This post holds a hydraulic buffer that catches a runaway carriage. Four per machine, 480 a year.

It is welded upright on a steel foot 60 mm wide; take the foot's top as datum. The buffer's axis is level, along the travel, 50 mm up and over the foot's middle. Its body is threaded M45 x 1.5 and is fixed by a locking ring on each side of the post, 57 mm across. At full stroke it pushes along its axis with 13.5 kN.

A folding cover slides over the post. Its inside passes 83 mm up, and 35 mm from the buffer's axis on one side. The buffer must come out for replacement without cutting anything. Dust and oil mist are normal.

The push bends the post at its foot, with a lever of 50 mm. In S235 plate, 60 mm wide and 25 mm thick, that gives 13,500 x 50/(60 x 25²/6) = 108 MPa, less than half the yield strength. At 15 mm thick it would be 300 MPa, and the post would bend.

The cover limits the outline. The post is 79 mm high, which leaves 4 mm under the cover, and 60 mm wide, which leaves 5 mm beside it and still backs the whole locking ring. The top corners are rounded at 12 mm.

The buffer passes through a plain 45.5 mm hole, so the rings alone set and hold it, and it unscrews for replacement. Only 6.25 mm of steel remains above the hole and 7.25 mm beside it. The outline is therefore laser-cut, and the hole drilled and milled. Powder coating follows once the post is welded to its foot.

The part in FreeCAD (millimetres):

```python
"""Stop post. Heights count from the foot's underside, 25 mm below the datum, and x from the foot's end."""

import FreeCAD as App
import Part
from FreeCAD import Vector

RIGHT = Vector(1, 0, 0)
BUFFER_D = 45
BUFFER_Z = 75
STOP_W = 60
STOP_H = 104
STOP_T = 25
POST_X = 33

post = Part.makeBox(STOP_T, STOP_W, STOP_H - STOP_T, Vector(POST_X, -STOP_W / 2, STOP_T))
top_corners = [
    e for e in post.Edges
    if abs(e.CenterOfMass.z - STOP_H) < 0.01 and abs(abs(e.CenterOfMass.y) - STOP_W / 2) < 0.01
    and abs(e.CenterOfMass.x - (POST_X + STOP_T / 2)) < 0.01
]
post = post.makeFillet(12, top_corners)

buffer_bore = Part.makeCylinder((BUFFER_D + 0.5) / 2, STOP_T, Vector(POST_X, 0, BUFFER_Z), RIGHT)
post = post.cut(buffer_bore)

result = post
Part.show(result)
```
